This part ties together the glass cage of a balance at its upper rear. Datum: the tops of the two posts, the centre line, and y rearward from the posts' front faces.

Each post covers x 65.5 to 83 and y 0 to 68, with M3 threads at x 68.5, y 13 and 49. Two roof rails lie 3 mm above the posts, from x 71.7 outward, with M3 threads from below at x 76.4, y 6 and 62. The posts are hollow, with 1.8 mm walls, and have room inside for the heads of these screws. The rails' inner faces lean outward, to x 73.6 at the height of the top door's underside. Side doors slide past at x 84.

A rear pane stands between the posts at y 57 to 60, its top edge 0.75 mm below the datum. The top door slides rearward with its underside at 10 mm; shut, it reaches back to y 6.8. A bar under it, down to 7.1 mm, needs a stop between y 0 and 1. Air must not pass under this door.

Users lift the 27 N cage by its rails, about 50 mm ahead of the posts. 4,000 a year.

The rails hang forward from this part, so their joint must not creep or tilt. I cast it in A380 and screw posts and rails to it metal to metal; their seats stay free of powder coat. Lifting puts about 27 x 112 / 56 = 54 N on the front pair of rail screws, which M3 carries easily.

A 3 mm plate lies between posts and rails. From it a hump rises to 9.4 mm, which leaves 0.6 mm under the top door. The hump's front face also stops the door's bar. Beside the posts' screws the hump steps in to x 64.5, to make room for the heads; narrow strips in front and behind run on to 0.4 mm from the rails at their feet, but the rails lean away, and at the top the gap is 2.5 mm.

The casting alone doesn't keep air from passing under the door: it leaves a slit of 0.6 x 147 = 88 mm², and 9 mm² more at each end of the front strips. So, once the rails are on, silicone fills these two ends, flush with the hump's top, and a self-adhesive pile tape, 1 mm thick and 3 mm wide, closes the slit from rail to rail at y 1 to 4. To carry the tape, the front strips reach back to y 5; the heads of the posts' screws begin only at y 10. The pile must be soft, because a push of 1 N would lift the rear edge of the shut door, which weighs 2 N. In use the door always covers the tape. After cleaning, though, the door goes back in from the front, and its rear edge meets the tape, which stands 0.4 mm above the door's underside; so I ask the door's designer for a 0.5 mm chamfer below this edge.

The hump is cored from below to 2.5 mm walls, so that it cools evenly. Only the front strips beside it stay solid, up to 4.7 mm thick, and cool more slowly; pores inside them would do no harm, since they carry nothing but the tape. A rib left between the two pockets runs over the rear pane's top edge. The part ends at x 83, 1 mm short of the side doors.

CAD program (OpenSCAD, mm):

```openscad
// Rear bridge, placed as in the whole balance: the posts' tops lie at z = 337, their front faces at y = 101.

$fn = 96;

eps = 0.01;
clear_3 = 3.4;
short_draft = 3;
wall = 2.5;
glass = 3;
post_x = 65.5;
post_w = 17.5;
post_y = 101;
post_l = 68;
port_x = 68.5;
port_ys = [114, 150];
rear_pane_y = 158;
rail_z = 340;
rail_in = 71.7;
lid_z = 347;
rail_screw_x = 76.4;
rail_screw_ys = [107, 163];
bridge_t = 3;
post_top = rail_z - bridge_t;

y1 = post_y + post_l;
top = lid_z - 0.6;
hump = port_x - 4;
front_strip = 5;  // carries a pile tape, 3 wide and 1 thick, from rail to rail

bridge_holes = [
    for (s = [-1, 1]) each [
        for (y = port_ys) [s * port_x, y],
        for (y = rail_screw_ys) [s * rail_screw_x, y]
    ]
];

// Puts a child at the centre of each corner radius of a rectangle.
module corners(u0, u1, v0, v1, r) {
    for (u = [u0 + r, u1 - r], v = [v0 + r, v1 - r])
        translate([u, v, 0]) children();
}

// A block with round corners, narrowing upwards by the taper.
module prism(u0, u1, v0, v1, r, height, taper) {
    hull()
        corners(u0, u1, v0, v1, r)
            cylinder(h = height, r1 = r, r2 = r - height * tan(taper));
}

// A drafted hollow, open below, with a fillet around its ceiling.
module pocket(u0, u1, v0, v1, r, depth, taper, root) {
    steps = 12;
    zc = depth - root;
    rc = r - zc * tan(taper) - root / cos(taper);
    hull()
        corners(u0, u1, v0, v1, r)
            rotate_extrude()
                polygon([
                    [0, -eps],
                    [r + eps * tan(taper), -eps],
                    for (i = [0 : steps])
                        let (a = taper + (90 - taper) * i / steps)
                            [rc + root * cos(a), zc + root * sin(a)],
                    [0, depth]
                ]);
}

// The raised middle, with a recess on each side for the heads of the posts' screws.
module raised_middle() {
    height = top - rail_z;
    width = 2 * (rail_in - 0.4);
    length = post_l - 0.6;
    inset = 2 * height * tan(short_draft);
    difference() {
        translate([0, post_y + post_l / 2, rail_z])
            linear_extrude(height = height, scale = [(width - inset) / width, (length - inset) / length])
                square([width, length], center = true);
        for (s = [0, 1])
            mirror([s, 0, 0])
                translate([0, 0, rail_z - eps])
                    prism(hump, rail_in + 10, post_y + front_strip, y1 - 3, 1, height + 2 * eps, -short_draft);
    }
}

// Joins posts and rails metal to metal, and narrows the gap under the top door to 0.6 mm, which the tape closes.
module bridge_casting() {
    difference() {
        union() {
            translate([0, 0, post_top])
                prism(-post_x - post_w, post_x + post_w, post_y, y1, 0.8, bridge_t, short_draft);
            raised_middle();
        }
        for (span = [[post_y + wall, rear_pane_y + 0.6], [rear_pane_y + glass - 0.6, y1 - wall]])
            translate([0, 0, post_top])
                pocket(-hump + wall, hump - wall, span[0], span[1], 1.5, top - wall - post_top, 4, 0.8);
    }
}

difference() {
    bridge_casting();
    for (p = bridge_holes)
        translate([p[0], p[1], post_top - eps])
            cylinder(h = bridge_t + 2 * eps, d = clear_3);
}
```
